- Job: a non-return valve over the suction mouth of a pool cleaning robot. It opens while the pump runs and falls shut when it stops, so that leaves and sand stay in the tray.
- Mouth: 150 × 18 mm, centred on the datum, in a flat horizontal seat. The seat reaches 78 mm to each side, 12 mm forward and 24 mm back.
- Mounting: four 3.5 mm holes at x = ±20 and ±60, 17 mm behind the mouth's centre, through a wall 3 mm thick, the roof of a slot 9 mm wide and 19 mm deep that is open below.
- Flow: 70 L/min upward.
- Room: a filter hangs 25 mm above the seat.
- Environment: chlorinated water, 5 to 35 °C, with sand.
- No tools or loose fasteners at assembly.
- 40,000 a year.

The flap must bend easily, sink, and survive chlorine, so I press it in silicone, which is denser than water. It is one sheet of 156 × 35 × 1.5 mm that laps the mouth by about 3 mm at the front and sides.

The rear strip is held and the rest bends, so the sheet is its own hinge. About 24 mm swings freely; even at 50° its edge rises only 18 mm and stays clear of the filter.

Four studs are moulded on. Their necks fill the 3.5 mm holes through the 3 mm wall, and 4.7 mm barbs behind them taper so that they can be pulled through. Being soft, they also strip out of the mould without slides. The barb alone would leave nothing to pull: it jams where it is 3.5 mm thick, with its tip only 1.9 mm into the 3 mm wall. So each barb has a tail 3 mm thick that ends 37 mm below the sheet, and at that point 10 mm hang out of the slot for the fingers. Once the barb is through, the tail is cut off inside the slot; that takes snips, so assembly wholly without tools is missed. How far 70 L/min lifts the sheet is to be tested.

CAD program (OpenSCAD, mm):

```openscad
// Suction flap.

$fn = 96;
eps = 0.01;

WALL = 3;
FLAP_T = 1.5;
STUD_BARB = 4.7;
FLAP_STUDS = [for (x = [-60, -20, 20, 60]) [x, 17]];
SUCTION_FLAP = [[78, -12], [78, 23], [-78, 23], [-78, -12]];
FLAP_HOLE = 3.5;
PULL_TAIL = [3, 37];  // thickness, and how far below the sheet it ends

// A polygon with its outer corners rounded to radius r.
module outline(points, r) {
    offset(r = r) offset(delta = -r) polygon(points);
}

// Feature: round bosses, d across at z0 and narrowing toward z1.
module posts(places, d, z0, z1, draft = 1) {
    high = abs(z1 - z0);
    for (p = places)
        translate([p[0], p[1], z0])
            mirror([0, 0, z1 < z0 ? 1 : 0])
                cylinder(h = high, r1 = d / 2, r2 = d / 2 - high * tan(draft));
}

// Feature: barbed studs that are pulled through the base's wall.
module studs(places, z, way) {
    neck = z + way * (WALL + 0.02);
    posts(places, FLAP_HOLE - 0.04, z - way * eps, neck + way * eps, 0);
    posts(places, STUD_BARB, neck, neck + way * 3.5, 20);
}

union() {
    linear_extrude(FLAP_T) outline(SUCTION_FLAP, 3);
    studs(FLAP_STUDS, 0, -1);
    posts(FLAP_STUDS, PULL_TAIL[0], -WALL, -PULL_TAIL[1], 0);  // tails to pull the barbs through by, then cut off inside the slot
}
```
